- Seals the removable lid of a robot joint to IP54. A dealer may open the lid for service.
- The housing is a round barrel, Ø116 mm outside, cut off at 21° to its cross-section. The cut rim is the seat; its wall is 2.9 mm thick at the high side and 3.8 mm at the low side.
- The lid is polypropylene, which adhesive does not hold. Four M3 screws at only 0.15 N m draw it down to a gap of 2 mm, square to the rim.
- The lid's skirt slides down along the barrel's axis with 0.25 mm of play all round, so nothing may stick out past the barrel.
- Quantity: 9,000 a year.

Four lightly tightened screws cannot squeeze solid rubber evenly round a rim this long. Closed-cell foam, 3 mm thick, closes to the 2 mm gap with 33 % squeeze and little force. It is self-adhesive on one face and sticks to the housing, since the lid takes no glue.

The slanted cut turns the round rim into an ellipse of 124.3 × 116 mm. A die cuts square edges, and on a 21° slope these lean 3 × tan 21° = 1.15 mm along the rim by the top of the foam. At the low side they would stand out past the barrel and catch the skirt. So the ring is 1.15 mm shorter on its long axis, 123.1 × 116 mm, and is set flush at the high side.

It is 3.2 mm wide, close to the wall's own thickness. A flat ring from sheet is a die-cutting job; it stays on a stiff carrier until fitted, because so thin a ring would lose its shape.

The model, in FreeCAD:

```python
"""Large lid gasket."""

import math
import FreeCAD as App
import Part
from FreeCAD import Vector

d = 116
SLANT = 21
GASKET_T = 3  # closed-cell foam, self-adhesive on one face, squeezed by a third
GASKET_W = 3.2
GASKET_LEAN = GASKET_T * math.tan(math.radians(SLANT)) / 2  # keeps its square-cut edge inside the barrel on the slanted rim


def oval(x_radius, y_radius):
    edge = Part.Ellipse(Vector(0, 0, 0), x_radius, y_radius).toShape()
    return Part.Face(Part.Wire([edge])).extrude(Vector(0, 0, GASKET_T))


long, r = d / 2 / math.cos(math.radians(SLANT)) - GASKET_LEAN, d / 2
piece = oval(long, r).cut(oval(long - GASKET_W, r - GASKET_W))

result = piece
Part.show(result)
```
